If the lifting chains of a robot break, a latch on the carriage swings into a ladder on the column and catches the arm. Two lugs hold the latch's pivot pin on the carriage's steel back face, which is the datum.
- Pin: 16 mm hardened dowel, its axis 17 mm from the face and level. A set screw holds it in the latch, and it turns in the lugs.
- The latch is 15 mm thick and swings freely between the lugs, which stand 16 mm apart; the pin is 40 mm long over both.
- Catch load: estimated at 40 kN along the face and 25 kN toward it, shared by both lugs, once only.
- The ladder's front lies 44 mm from the face and passes at up to 0.8 m/s.
- The carriage is a weldment.
- Yearly need: 200.

I treat each lug as a short bracket loaded along its root: 20 kN, 17 mm out. A 12 mm plate, 36 mm long at the weld, sees 20,000 x 17/2,592 = 131 MPa there, and the 12.5 kN pressing toward the face adds 12,500/432 = 29 MPa. Beside the pin, 19.8 mm of plate is left, which shears at 20,000/(19.8 x 12) = 84 MPa. S355 covers both with reserve, which I want because the catch load is only an estimate.

The lug stands 32 mm high, leaving 12 mm to the moving ladder, and its outer corners are rounded to 5 mm. Two lugs of 12 mm and the 16 mm gap make up the pin's 40 mm.

It is laser-cut and welded on. Welding would pull two finished holes out of line, so they are drilled together afterwards, at 16.2 mm. The 0.2 mm of play keeps the latch free.

CAD program (CadQuery, mm):

```python
"""Latch lug."""

import cadquery as cq

STOP_W = 36
COLUMN_W = 400
FACE_X = COLUMN_W / 2
LIFT_GUIDE_TOTAL = 42
LIFT_GUIDE_PAD = (40, 13)
FACE_ALLOWANCE = 1
CARRIAGE_X = FACE_X + LIFT_GUIDE_PAD[1] + LIFT_GUIDE_TOTAL - FACE_ALLOWANCE
LATCH_X = 237
LATCH_LUG_H = 32
LATCH_LUG_T = 12
LATCH_PIN_PLAY = 0.2
LATCH_PIVOT_D = 16

height = LATCH_LUG_H
thickness = LATCH_LUG_T
width = STOP_W
corner = 5

result = (
    cq.Workplane("XY")
    .box(width, height, thickness, centered=(True, False, False))
    .edges("|Z and >Y")
    .fillet(corner)
    .faces(">Z")
    .workplane(origin=(0, CARRIAGE_X - LATCH_X, thickness))
    .hole(LATCH_PIVOT_D + LATCH_PIN_PLAY)
)
```
